The front part of a mobile robot's load deck must come off for service while the arm behind it stays bolted down and cabled; 200 a year, indoors. With x and y from the deck's centre, y to the rear, it lies on frame rails with M6 threads at x ±215 for y −335 and 74, and at x ±110 for y −335; a controller's top is 2 mm below the rails' top face, and the fixed rear deck begins at y 104, its surface 12 mm above the rails. An edge trim 2.7 mm thick lies flush on the outer 15 mm, which ends at x ±240 and y −390, with M4 screws at x ±232.5 for y −280 and 0 and at x ±130 for y −382.5, and a 25 mm split grommet at x 0, y 72 passes the arm's 8 mm cable, which comes up at y 76 and moves 10 mm forward with its plug when that is drawn, while a load of 500 N may stand over the controller.

The hatch spans the controller with no rail beneath, and may sag less than 2 mm. I mill it from 12 mm 6061 precision plate, level with the rear deck, and anodise it. If only a 200 mm strip bears 500 N over the 430 mm between side screws, it sags 500 × 430³ / (48 × 70,000 × 28,800) = 0.4 mm at 11 MPa. Thin sheet would need ribs, and there is little room for them.

It is 480 mm wide and ends at y 103, 1 mm short of the rear deck. Six counterbores, 6.5 mm deep, sink the M6 heads below the surface.

The outer 15 mm is stepped down 2.7 mm for the trim, with six M4 threads straight in the plate.

The cable's 25 mm eye opens to the rear edge through a 9 mm gate. Once the grommet is out, the hatch draws forward past the 8 mm cable without unplugging it.

The model, in FreeCAD:

```python
"""Deck hatch, its upper face on z = 0. With the edge trim off it draws forward, while the arm stays bolted down. It uncovers the controller, a hand's room at its plugs, and the screws of the electronics tray under the rear deck.
None of the arm's holes is in the hatch."""

import math
import FreeCAD as App
import Part
from FreeCAD import Vector

CLEAR = {2: 2.4, 2.5: 2.9, 3: 3.4, 4: 4.5, 5: 5.5, 6: 6.6, 8: 9}  # ISO 273 medium
FOOT_FLAT = 82
PLUG_OUT = 32
ARM_Y = 190
SEAM = 1
DECK_W = 480
DECK_L = 780
DECK_T = 12
REBATE = 15
RIM_WALL = 2.7
DECK_R, DECK_SINK = 25, 6.5
DECK_EYE, DECK_EYE_Y, DECK_GATE = 25, ARM_Y - FOOT_FLAT - PLUG_OUT - 4, 9  # the arm's cable leaves the hatch by a gate, and follows its plug for 10
HATCH_Y = 104
FRAME_X = 215
FRAME_Y = 335
DECK_SCREWS = [(i * FRAME_X, y) for i in (-1, 1) for y in (-FRAME_Y, HATCH_Y - 30)] + [(x, -FRAME_Y) for x in (-110, 110)]
RIM_SCREWS = [(i * (DECK_W - REBATE) / 2, y) for i in (-1, 1) for y in (-280, 0)] + [(x, -(DECK_L - REBATE) / 2) for x in (-130, 130)]


def block(x0, x1, y0, y1, z0, z1):
    return Part.makeBox(x1 - x0, y1 - y0, z1 - z0, Vector(x0, y0, z0))


def holes(places, d, z0, z1):
    return [Part.makeCylinder(d / 2, z1 - z0, Vector(x, y, z0)) for x, y in places]


def plate(x, y0, y1, r, z0, z1):
    """A plate from -x to x, with its two corners at y0 rounded."""
    k = r * (1 - math.sqrt(0.5))
    a, b = Vector(-x, y1, z0), Vector(-x, y0 + r, z0)
    c, d = Vector(-x + r, y0, z0), Vector(x - r, y0, z0)
    e, f = Vector(x, y0 + r, z0), Vector(x, y1, z0)
    outline = Part.Wire([
        Part.LineSegment(a, b).toShape(),
        Part.Arc(b, Vector(-x + k, y0 + k, z0), c).toShape(),
        Part.LineSegment(c, d).toShape(),
        Part.Arc(d, Vector(x - k, y0 + k, z0), e).toShape(),
        Part.LineSegment(e, f).toShape(),
        Part.LineSegment(f, a).toShape(),
    ])
    return Part.Face(outline).extrude(Vector(0, 0, z1 - z0))


y0 = -DECK_L / 2
y1 = HATCH_Y - SEAM

piece = plate(DECK_W / 2, y0, y1, DECK_R, -DECK_T, -RIM_WALL)
piece = piece.fuse(plate(DECK_W / 2 - REBATE, y0 + REBATE, y1, DECK_R - REBATE, -RIM_WALL, 0)).removeSplitter()

cuts = holes(DECK_SCREWS, CLEAR[6], -DECK_T, 0)
cuts += holes(DECK_SCREWS, 11, -DECK_SINK, 0)
cuts += holes(RIM_SCREWS, 4, -DECK_T, 0)
cuts += holes([(0, DECK_EYE_Y)], DECK_EYE, -DECK_T, 0)
cuts.append(block(-DECK_GATE / 2, DECK_GATE / 2, DECK_EYE_Y, HATCH_Y, -DECK_T, 0))

result = piece.cut(cuts).removeSplitter()
Part.show(result)
```
